- This link keeps a palletizing robot's wrist level. It runs beside the upper arm from a rocker at the elbow to the wrist, and moves with the arm.
- Two parallel pivots, 1,450 mm apart. Datum at each: the link's middle plane.
- Each pivot has two taper roller bearings, 40 x 68 x 19 mm, with the backs of their inner rings 22 mm either side of the datum, and two seals, 50 x 68 x 8 mm.
- A lug's face stands 35 mm from the datum on one side, a cap's face 33 mm on the other. The lugs are on opposite sides at the two ends.
- Force along the line of pivots: about 3.5 kN from weight, up to 10 kN push or pull in fast moves.
- Its mass loads the arm's drives, so it should be light.
- Damp hall, up to 40 °C; 400 a year.

Low mass and 400 a year point to an aluminium casting: A356, sand-cast without cores and heat-treated to T6 by the foundry.

The body is an I-section, 84 mm deep and 44 mm thick, with a 20 mm web and four cross ribs on each side. Its pockets open to both faces, so the pattern draws cleanly.

The straight part lies 42 mm beside the line of pivots, so force also bends it. At 10 kN the bending is 420 N m, or 10 MPa; with the direct stress the total is about 15 MPa. Sideways buckling would need some 67 kN.

The eyes are 100 mm across and 62 mm wide, which leaves 4 mm to the lug and 2 mm to the cap. A 6 mm collar in the middle separates the bearings. The bores are 0.07 mm under 68 mm, because aluminium grows more than steel in a hot hall; the eyes are warmed for fitting. Both eyes of a side are bored in one set-up, which keeps the pivots parallel.

CAD program (CadQuery, mm):

```python
"""Front link."""

import math
import cadquery as cq

UPPER_ARM = 1450
DRAFT = 1.5
LEAD = 0.8
FIXTURE_HOLE = 7  # large castings are screwed to the machine's plate through these

# the eye's bearings: 32008
od, wide, seal, width, shoulder, grip = 68, 19, 8, 62, 60, 0.07
cone = width / 2 - seal - 1  # from the eye's middle to the back of each inner ring

length, offset, knee, depth, thick, web, eye_r = UPPER_ARM, 42, 150, 84, 44, 20, 50
ribs = (250, 565, 885, 1200)


def taper(height):
    return abs(height) * math.tan(math.radians(DRAFT))


def band(circles, inset=0.0, z=0.0):
    """The outline of lines and arcs that is tangent to each circle in turn."""
    rounds = [(x, y, r - inset) for x, y, r in circles]
    ways = []
    for (ax, ay, ra), (bx, by, rb) in zip(rounds, rounds[1:] + rounds[:1]):
        ways.append(math.atan2(by - ay, bx - ax) - math.acos((ra - rb) / math.hypot(bx - ax, by - ay)))

    def on(k, way):
        x, y, r = rounds[k % len(rounds)]
        return x + r * math.cos(way), y + r * math.sin(way)

    outline = cq.Workplane("XY", origin=(0, 0, z)).moveTo(*on(0, ways[-1]))
    for k, (_, _, r) in enumerate(rounds):
        turn = (ways[k] - ways[k - 1]) % math.tau - (math.tau if r < 0 else 0)
        outline = outline.threePointArc(on(k, ways[k - 1] + turn / 2), on(k, ways[k]))
        outline = outline.lineTo(*on(k + 1, ways[k]))
    return outline.close().val()


def box_outline(x0, x1, y0, y1, r):
    return [(x0 + r, y0 + r, r), (x1 - r, y0 + r, r), (x1 - r, y1 - r, r), (x0 + r, y1 - r, r)]


def slab(circles, z0, z1, parting):
    """A cast plate, drafted both ways from its parting."""
    wires = [band(circles, taper(z - parting), z) for z in sorted({z0, parting, z1})]
    return cq.Workplane(obj=cq.Solid.makeLoft(wires, True))


def turned(points):
    return cq.Workplane("XZ").polyline(points).close().revolve(360, (0, 0, 0), (0, 1, 0))


def link_outline():
    r, hollow = depth / 2, 40
    end = min(r, eye_r - 8)
    return [
        (knee, offset - r - hollow, -hollow),
        (length - knee, offset - r - hollow, -hollow),
        (length, 0, end),
        (length - knee, offset - 30, r + 30),
        (knee, offset - 30, r + 30),
        (0, 0, end),
    ]


half, flange, rib = thick / 2, 11, 14
link = slab(link_outline(), -half, half, 0).faces("|Z").edges().fillet(4)

# pockets between the ribs, on both sides of the web
trough = slab([(x, y, r - flange) for x, y, r in link_outline()], web / 2, half + 8, half + 8)
stations = [eye_r + 5, *ribs, length - eye_r - 5]
for a, b in zip(stations, stations[1:]):
    bay = slab(box_outline(a + rib / 2, b - rib / 2, -300, 300, 10), 0, half + 10, half + 10)
    pocket = trough.intersect(bay)
    uprights = [
        e
        for e in pocket.edges().vals()
        if abs(e.tangentAt(0).z) > 0.9
        and min(abs(e.Center().x - a), abs(e.Center().x - b)) < rib / 2 + 1
    ]
    pocket = pocket.newObject(uprights).fillet(12)
    pocket = pocket.faces("<Z").edges().fillet(5)
    link = link.cut(pocket).cut(pocket.mirror("XY"))

# a round cast boss at each eye, drafted both ways from its parting
face = width / 2
rim = eye_r - taper(face)
boss = turned([(0, -face), (rim, -face), (eye_r, 0), (rim, face), (0, face)])
boss = boss.rotate((0, 0, 0), (0, 0, 1), 97)
for x in (0, length):
    link = link.union(boss.translate((x, 0, 0)))

# H7 seats with a lead-in from both faces, and the shoulder between them
seat_r, cup = (od - grip) / 2, cone - wide
seats = turned([
    (0, -face),
    (seat_r + LEAD, -face),
    (seat_r, -face + LEAD),
    (seat_r, -cup),
    (shoulder / 2, -cup),
    (shoulder / 2, cup),
    (seat_r, cup),
    (seat_r, face - LEAD),
    (seat_r + LEAD, face),
    (0, face),
])
for x in (0, length):
    link = link.cut(seats.translate((x, 0, 0)))

inset = 95
fixture = (
    cq.Workplane("XY")
    .pushPoints([(x, offset * inset / knee) for x in (inset, length - inset)])
    .circle(FIXTURE_HOLE / 2)
    .extrude(web, both=True)
)

result = link.cut(fixture)
```
